A small lift runs on two upright steel pillars, 180 mm apart. A round bush on the first pillar fixes the moving plate's place. The bush on the second must only keep the plate from turning with the lead screw between them.

- Pillar: 9.97 mm diameter, 40 mm long between the bed and a 16 mm head.
- Seat: a 16 mm hole through the 6 mm aluminium moving plate.
- At the bottom the bush rests on the bed and holds the plate 3 mm above it. After 24 mm of rise it meets the pillar's head.
- Loads: the screw's torque of 0.4 N m at most, which is 0.4 / 0.18 = 2.2 N sideways. At either end stop, up to 200 N along the pillar.
- Temperature: the moving plate can reach 85 °C while the bed is at 15 °C.
- Quantity: 1,200 a year.

Two round bushes would jam once the plate grows. Between 15 and 85 °C, 180 mm of aluminium lengthens by 180 x 0.000023 x 70 = 0.29 mm. This bush therefore has a slot, 11.2 mm long toward the other pillar and 10.06 mm wide. The pillar can move 0.6 mm either way along it, but has only 0.09 mm of play across it, which stops the plate from turning.

Phosphor bronze runs well on a steel pillar. A slot cannot be turned, so the bush is milled.

The barrel is 16.04 mm across for a press fit in the 16 mm hole, and at least 2.4 mm of wall remains beside the slot. A square flange, 22 mm wide and 3 mm thick, lies under the plate and sets its rest height. The barrel adds 13 mm. The total of 16 mm leaves exactly 24 mm of travel on the 40 mm pillar.

The part in FreeCAD (millimetres):

```python
"""Slotted bush."""

import FreeCAD as App
import Part
from FreeCAD import Vector

LIFT = 24
PILLAR_L = 40
BUSH_D = 16
BUSH_FLANGE = 3

flange = Part.makeBox(22, 22, BUSH_FLANGE, Vector(-11, -11, -BUSH_FLANGE))
corners = [e for e in flange.Edges if abs(e.CenterOfMass.z + BUSH_FLANGE / 2) < 1e-6]
flange = flange.makeFillet(3, corners)

barrel = Part.makeCylinder((BUSH_D + 0.04) / 2, PILLAR_L - LIFT - BUSH_FLANGE)
bush = flange.fuse(barrel).removeSplitter()

r = 10.06 / 2
y = 11.2 / 2 - r
z = -PILLAR_L
slot = Part.Wire([
    Part.LineSegment(Vector(r, -y, z), Vector(r, y, z)).toShape(),
    Part.Arc(Vector(r, y, z), Vector(0, y + r, z), Vector(-r, y, z)).toShape(),
    Part.LineSegment(Vector(-r, y, z), Vector(-r, -y, z)).toShape(),
    Part.Arc(Vector(-r, -y, z), Vector(0, -y - r, z), Vector(r, -y, z)).toShape(),
])
bush = bush.cut(Part.Face(slot).extrude(Vector(0, 0, 2 * PILLAR_L)))

result = bush
Part.show(result)
```
